The tail of a small wind turbine is a steel tube, 127 mm across with a 3 mm wall, that carries a fin. I want the part that joins this boom to the turbine's head, so that fitters can take the tail off.

Everything is centred on the boom's axis. The head offers a flat plate, 146 mm wide and 150 mm high, with four tapped M12 holes on a 120 mm square. Washers are 24 mm across. A foam bung, 123 mm in diameter, is pushed into the boom from this end.

In a 60 m/s gust the fin takes 1,100 N sideways, 1.9 m from the joint. The blades pass at up to 12 times a second and must not set the tail swinging, so avoid a springy joint. It lives outdoors for 20 years, partly under a cover. Quantity: 300 a year.

The gust bends the joint with 1,100 N × 1.9 m = 2.1 kN m. Two bolts, 120 mm from the opposite pair, hold that with about 2,090 / (2 × 0.12) = 8,700 N each.

Each bolt sits 21 mm outside the boom, so the plate's corners bend. At 15 mm thick the stress is 8,700 × 21 / (85 × 15² / 6) = 57 MPa. S355 would allow a thinner plate, but stiffness falls with the cube of thickness and the tail must not swing with the blades.

The plate is 150 mm square, to suit the head's face, with 13.5 mm holes for the M12 bolts. The washers clear the boom by 9 mm, which leaves room for its weld. The corners are rounded at 15 mm, concentric with the holes.

The bore is 121 mm, the same as the boom's, so the bung slides in and molten zinc can run out when both are galvanised. The plate is laser cut flat, welded to the boom's end, then galvanised and painted with it.

The model, in build123d:

```python
"""Boom flange."""

from build123d import *

BOOM_D = 127
BOOM_WALL = 3
TAIL_PLATE_H = 150
BOOM_FLANGE_T = 15
BOOM_BOLT_PITCH = 120
CLEAR = {5: 5.5, 6: 6.6, 8: 9, 10: 11, 12: 13.5, 16: 17.5, 20: 22, 24: 26, 30: 33}
BOOM_HOLES = [Pos(x * BOOM_BOLT_PITCH / 2, y * BOOM_BOLT_PITCH / 2) for x in (-1, 1) for y in (-1, 1)]

with BuildPart() as part:
    with BuildSketch():
        RectangleRounded(TAIL_PLATE_H, TAIL_PLATE_H, (TAIL_PLATE_H - BOOM_BOLT_PITCH) / 2)
        Circle(BOOM_D / 2 - BOOM_WALL, mode=Mode.SUBTRACT)
        with Locations(*BOOM_HOLES):
            Circle(CLEAR[12] / 2, mode=Mode.SUBTRACT)
    extrude(amount=BOOM_FLANGE_T)

result = part.part
```
